The last gear of a robot's sweeper drive also has to be the coupling to the roller, which the owner pulls out for cleaning. z is 0 at the gear case's inner face, outboard positive.

It is driven by a pinion of 20 teeth, module 0.6, 20°, at 15.6 mm centres, z 3.2 to 8.7; we need 1.6:1. It turns in a sintered bush, bore 12, from z -2 to 3. A stop on the cover stands at z 8.3. The roller's end is at z -3.5, with a hexagon socket of 10.3 across flats, 6 deep. To come out, the roller moves 4.8 mm away along its axis.

Speed is 1,200 rpm, and the torque is 0.15 N m when the roller jams. The floor may be damp. 200,000 a year.

Gear, journal and coupling are one precision moulding, so the hexagon runs true to the teeth. Acetal is chosen because the journal has only 0.15 mm of play in the bush. Nylon takes up water, and 1 to 2 % of growth on 12 mm would use up most or all of that.

The ratio asks for 32 teeth. They are 4.9 mm wide, from z 3.2 to 8.1, which leaves 0.2 mm to both the bush and the stop. A jam loads a tooth with 150 / 9.6 = 16 N, about 15 MPa (16 / (4.9 x 0.6 x 0.36)).

The journal is 11.85 across. Beyond it a hexagon of 10 mm runs to z -8 and enters the socket by 4.5 mm, less than the 4.8 mm that the roller can move. Its 1° of taper helps the roller find it again.

A tapered hollow, 7 mm at the mouth, runs through to z -6. It leaves 2 to 3 mm of wall in journal and hexagon, so they shrink evenly.

The part in build123d (millimetres):

```python
"""Roller gear."""

import math
from build123d import *

DRAFT = 0.6
ROLLER_LAST = (0.6, 32, 0)
BACKLASH = 0.1


def polar(r, angle, about=(0, 0)):
    return about[0] + r * math.cos(math.radians(angle)), about[1] + r * math.sin(math.radians(angle))


DRIVE_HEX = 10


def outline(*corners):
    """A face through corners (x, y) or (x, y, radius)."""
    face = Face(Wire.make_polygon([c[:2] for c in corners]))
    for x, y, r in (c for c in corners if len(c) == 3 and c[2]):
        face = face.fillet_2d(r, [face.vertices().sort_by_distance((x, y, 0))[0]])
    return face if face.normal_at().Z > 0 else -face


def disc(d, at=(0, 0)):
    return Face(Wire.make_circle(d / 2, Plane((at[0], at[1], 0))))


def hexagon(flats):
    return outline(*[polar(flats / math.sqrt(3), 60 * k) for k in range(6)])


def faces_of(sketch):
    return [f for part in sketch for f in faces_of(part)] if isinstance(sketch, (list, tuple)) else list(sketch.faces())


def teeth(module, count, shift, gap_first=False):
    """Involute spur gear of 20 degrees, with a tooth (or a gap) on +x."""
    pressure, pitch = math.radians(20), module * count / 2
    base, tip, root = pitch * math.cos(pressure), pitch + module * (1 + shift), pitch - module * (1.25 - shift)
    involute = lambda a: math.tan(a) - a
    width = (math.pi / 2 + 2 * shift * math.tan(pressure) - BACKLASH / 2 / module) / count + involute(pressure)
    half = lambda r: math.degrees(width - involute(math.acos(min(base / r, 1))))
    radii, edges = (root, (max(root, base) + tip) / 2, tip), []
    for k in range(count):
        mid = (k + gap_first / 2) * 360 / count
        up, down = [polar(r, mid - half(r)) for r in radii], [polar(r, mid + half(r)) for r in radii[::-1]]
        edges += [Edge.make_three_point_arc(*up), Edge.make_line(up[2], down[0]), Edge.make_three_point_arc(*down),
                  Edge.make_line(down[2], polar(root, mid + 360 / count - half(root)))]
    return Face(Wire(edges))


def prism(sketch, start, end, draft=0, on=Plane.XY):
    """Solids of a sketch from start to end. With draft they are true at start and narrower at end."""
    way, solids = Vector(0, 0, end - start), []
    for face in faces_of(sketch):
        solid = Solid.extrude(Pos(0, 0, start) * face, way)
        if draft:
            walls = [f for f in solid.faces() if abs(f.normal_at().Z) < 0.5]
            solid = solid.draft(walls, Plane((0, 0, start), z_dir=way), draft)
        solids.append(on.location * solid)
    return solids


def pad(sketch, start, end, draft=DRAFT, on=Plane.XY):
    add(prism(sketch, start, end, draft, on))


def pocket(sketch, start, end, draft=DRAFT, on=Plane.XY):
    add(prism(sketch, start, end, draft, on), mode=Mode.SUBTRACT)


ROLLER_BUSH = (12, 15, 5)

with BuildPart() as gear:
    pad(teeth(*ROLLER_LAST, True), 3.2, 8.1, 0)
    pad(disc(ROLLER_BUSH[0] - 0.15), 3.2, -2.6, 0)
    pad(hexagon(DRIVE_HEX), -2.6, -8, 1)
    pocket(disc(7), 8.1, -6, 2)

result = gear.part
```
